When the saddle of a tool grinder moves forward, the ways behind it lie bare under falling abrasive dust. A rigid cover that travels with the saddle has to roof them.

Take x from the middle of the ways, y backward from the saddle's rear face, z from the flats, all in mm.

- Saddle: 190 wide, top at z 54, with M5 threads at y -83, x -88, 0 and 88.
- Ways: 190 wide, dovetail top at z 20. With the saddle fully forward they reach back to y 158.
- On the right side of the saddle, screws and nuts at y -84 and -20 stand out to x 103 and up to z 16.
- Low screw heads behind the ways reach z 7; the cover passes over them.
- In front, other fittings on the saddle end at y -98.
- The cover comes off for lifting the machine.
- Needed: 300 a year.

The cover must reach past y 158 with the saddle fully forward. It ends at y 165, and the inside of its rear wall is then still 5 mm behind the ways. At the front it overlaps the saddle by 92 mm, which gives the three screws a firm seat.

It is 2 mm sheet steel, cut by laser, with two skirts and a rear wall folded down. That needs no special tool at 300 a year, and the folds stiffen the part that hangs out behind the saddle.

At 198 mm wide, it leaves 2 mm between each skirt and the saddle. Behind the saddle the skirts hang down to z 9. That is 11 mm below the top of the dovetail, so dust cannot drift straight onto it, and still 2 mm above the screw heads behind the ways. A gap of 9 mm stays open above the flats, where dust can drift in; the felt wiper on the saddle's rear face has to sweep it off. Along the saddle they stop at z 26 to pass over the nuts, and a slope joins the two depths.

The part in CadQuery (millimetres):

```python
"""Way cover. Its origin is the middle of its front edge, on the top face: y -92 and z 56 in the brief."""

import cadquery as cq

SIDES = (-1, 1)
CLEAR = {4: 4.5, 5: 5.5, 6: 6.6, 8: 9, 10: 11, 14: 15.5}
BEND_RELIEF = 0.8
WAY_COVER = (198, 257, 47)
WAY_COVER_T = 2
WAY_COVER_NOSE = (82, 100, 30)
WAY_COVER_SCREWS = [(x, 9) for x in (-88, 0, 88)]


def block(width, length, bottom, top):
    """A block centred across X that starts at y = 0."""
    return (
        cq.Workplane("XY")
        .workplane(offset=bottom)
        .box(width, length, top - bottom, centered=(True, False, False))
    )


(width, length, depth), t, (ramp, knee, shallow) = WAY_COVER, WAY_COVER_T, WAY_COVER_NOSE
side_view = [(0, -2 * t - BEND_RELIEF), (0, -shallow), (ramp, -shallow), (knee, -depth), (length, -depth), (length, -2 * t - BEND_RELIEF)]

# Top sheet, folded down along both sides
cover = (
    block(width, length - 2 * t, -shallow, 0)
    .edges("|Y and >Z").fillet(2 * t)
    .cut(block(width - 2 * t, length - 2 * t, -shallow, -t).edges("|Y and >Z").fillet(t))
)

# Top sheet, folded down at the back
back = (
    block(width - 4 * t, length, -depth, 0)
    .edges("|X and >Z and >Y").fillet(2 * t)
    .cut(block(width - 4 * t, length - t, -depth, -t).edges("|X and >Z and >Y").fillet(t))
)
cover = cover.union(back)

# Side walls
for side in SIDES:
    wall = (
        cq.Workplane("YZ", origin=(side * (width - t) / 2, 0, 0))
        .polyline(side_view)
        .close()
        .extrude(t / 2, both=True)
    )
    cover = cover.union(wall)

# Screw holes
screws = cq.Workplane("XY").pushPoints(WAY_COVER_SCREWS).circle(CLEAR[5] / 2).extrude(-t)
cover = cover.cut(screws)

result = cover
```
